Three flat coils of a linear motor, each 28.6 x 11.8 x 3 mm with 5.4 mm outer corner radii, need a part that sets them at 12 mm pitch along the travel and holds the potting round them. From the middle coil's centre (x across, y along the travel, mm), it fits over two 1.5 pins at (13.5, ±6), leaves room for thermistor beads of 1.6 diameter at (-11.8, ±6), and leads six 0.7 wires and two of 0.45 out at the left toward +y. It lies on insulating foil in a bed from x -18.3 to 15.8 and y ±21.3; magnets pass 3.6 above the foil, the thrust is 12 N and the coils may reach 100 °C. Yearly need: 200.

Magnets sweep just above this frame, so metal would drag through eddy currents. Phenolic laminate does not, insulates, and stands 100 °C. It is milled from sheet as thick as the coils, 3 mm, which leaves 0.6 mm of air under the magnets.

The window follows the coils with 0.15 mm of play. Since they nearly touch, it is one opening, and the pitch is kept by the small gussets between the coils' rounded corners. The right gussets stay and carry the 1.55 mm pin holes. The left ones are cut away for the thermistors.

The left wall is 3.55 mm wide against about 1 mm on the right, because a groove runs in its underside, 3 mm wide and 2 mm deep. Two layers of 0.7 mm wire and one of 0.45 mm take 1.85 mm of that. The groove breaks into the window, so the leads enter directly, and it runs out at the far end.

The model, in FreeCAD:

```python
"""Coil frame. Sets the coils at their pitch. A groove underneath holds their star point and leads them to the far end"""

import FreeCAD as App
import Part
from FreeCAD import Vector

POLE = 9
COIL_PITCH, COIL_L, COIL_W, COIL_T, COIL_BUILD = POLE * 4 / 3, 28.6, 11.8, 3, 4.4
COIL_YS = [COIL_PITCH * k for k in (-1, 0, 1)]
STATOR_LEFT, STATOR_RIGHT = -18, 15.5  # the left side is wider by the groove for the leads
FRAME_L, FRAME_R, WEB_X, COIL_PLAY = 39, 1, 11, 0.15
GUSSET_YS = [side * COIL_PITCH / 2 for side in (-1, 1)]  # between the rounded corners of two coils
PIN_HOLE_D = 1.55
PIN_AT = [(13.5, y) for y in GUSSET_YS]
GROOVE_X, GROOVE_Y, GROOVE_W, GROOVE_H = -15.4, -12.5, 3, 2


def rounded_box(x, y, length, width, radius):
    """Box of the coils' thickness, centred on x, y, with rounded upright edges"""
    box = Part.makeBox(length, width, COIL_T, Vector(x - length / 2, y - width / 2, 0))
    upright = [e for e in box.Edges if e.BoundBox.ZLength > COIL_T / 2]
    return box.makeFillet(radius, upright)


def frame_window():
    coils = [
        rounded_box(0, y, COIL_L + 2 * COIL_PLAY, COIL_W + 2 * COIL_PLAY, COIL_BUILD + 1)
        for y in COIL_YS
    ]
    # the left gussets stay open for the thermistors
    left = -COIL_L / 2 - COIL_PLAY
    opening = Part.makeBox(WEB_X - left, 2 * COIL_PITCH, COIL_T, Vector(left, -COIL_PITCH, 0))
    return opening.multiFuse(coils).removeSplitter()


def frame_outline():
    return rounded_box((STATOR_LEFT + STATOR_RIGHT) / 2, 0, STATOR_RIGHT - STATOR_LEFT, FRAME_L, FRAME_R)


frame = frame_outline().cut(frame_window())

groove = Part.makeBox(
    GROOVE_W, FRAME_L / 2 - GROOVE_Y, GROOVE_H, Vector(GROOVE_X - GROOVE_W / 2, GROOVE_Y, 0)
)
groove_end = Part.makeCylinder(GROOVE_W / 2, GROOVE_H, Vector(GROOVE_X, GROOVE_Y, 0))
frame = frame.cut(groove.fuse(groove_end).removeSplitter())

for x, y in PIN_AT:
    frame = frame.cut(Part.makeCylinder(PIN_HOLE_D / 2, COIL_T + 2, Vector(x, y, -1)))

result = frame.removeSplitter()
Part.show(result)
```
